- Bright frame on the face of a small drone's camera head; it is the first thing a buyer sees.
- Datum: the head's tilt axis, x forward, z up, mm.
- Lies on a dark window whose front is at x 12.3. Outline (half width, z): 7.0, -9.1; 7.9, 1.2; 11.1, 8.1; 8.8, 11.3.
- The window has three panes, raised by 0.4. Around them runs a 1.15 ledge. Between them run 1.2 wide grooves, from both edges near z 1.2 to (0, 3.3), and from there up to the top.
- The lens, in the lower pane, ends at x 12.7 and must not touch a table when the head lies on its face.
- The head tilts from level to straight down over a floor at z -18.3.
- 100,000 a year.

The panes already draw the pattern: a rim with a forked bar. The trim fills the ledge and grooves with 0.05 mm of play to the panes, which centre it while the glue sets.

Its bars are 1.1 mm wide and 1.1 mm thick. Thinner ones would look finer but fill badly, since the plastic has to run all round the rim. The front then lies at x 13.4, 0.7 mm ahead of the lens, so the trim meets a table first.

A 45° bevel of 0.5 mm runs round the outside and catches the light. It also trims the lower corner, which swings at 15.9 mm and passes the floor with 2.4 mm to spare.

ABS takes paint well, so the part is moulded and sprayed silver. All openings run straight through, and a plain two-part mould is enough.

The model, in CadQuery:

```python
"""Camera trim."""

import math
import cadquery as cq

FACE_SECTION = [(6.5, -9.1), (7.1, -8.2), (7.9, 1.2), (11.1, 8.1), (8.8, 11.3)]
HEAD_FACE = 11.1
WINDOW_THICK = 1.2
TRIM_FORK = 3.3
TRIM_THICK, TRIM_WIDE, TRIM_BEVEL = 1.1, 1.1, 0.5   # wide enough to fill


def symmetric(half):
    """A cross-section that is symmetric about its upright axis."""
    return half + [(-y, z) for y, z in half[::-1]]


def inset(points, by):
    """The polygon with every side moved inward."""
    corners = [cq.Vector(*p) for p in points]
    sides = list(zip(corners, corners[1:] + corners[:1]))
    way = math.copysign(1, sum(a.cross(b).z for a, b in sides))
    inward = [cq.Vector(0, 0, way).cross(b - a).normalized() for a, b in sides]
    moved = [p + (inward[k - 1] + inward[k]) * (by / (1 + inward[k - 1].dot(inward[k]))) for k, p in enumerate(corners)]
    return [(p.x, p.y) for p in moved]


def sideways(x):
    """A workplane for sections across the head: y, z, and x as their height."""
    return cq.Workplane("YZ", origin=(x, 0, 0))


def panes():
    """The three openings of the fascia."""
    foot, _, waist, corner, top = FACE_SECTION
    low = (FACE_SECTION[1][0] - 0.1, foot[1])
    rim = inset(symmetric([low, waist, corner, top]), TRIM_WIDE / 2)
    fork, crown = (0, TRIM_FORK), (0, rim[3][1])
    shapes = [[rim[0], rim[1], fork, rim[6], rim[7]], [rim[1], rim[2], rim[3], crown, fork], [fork, crown, rim[4], rim[5], rim[6]]]
    return [inset(shape, TRIM_WIDE / 2) for shape in shapes]


def face_outline():
    return symmetric([(FACE_SECTION[1][0] - 0.1, FACE_SECTION[0][1]), *FACE_SECTION[2:]])


back = HEAD_FACE + WINDOW_THICK
bevel = (
    sideways(back + TRIM_THICK - TRIM_BEVEL)
    .polyline(face_outline()).close()
    .workplane(offset=TRIM_BEVEL)
    .polyline(inset(face_outline(), TRIM_BEVEL)).close()
    .loft(ruled=True)
)
part = sideways(back).polyline(face_outline()).close().extrude(TRIM_THICK - TRIM_BEVEL).union(bevel)
for shape in panes():
    part = part.cut(sideways(back).polyline(shape).close().extrude(TRIM_THICK))

result = part
```
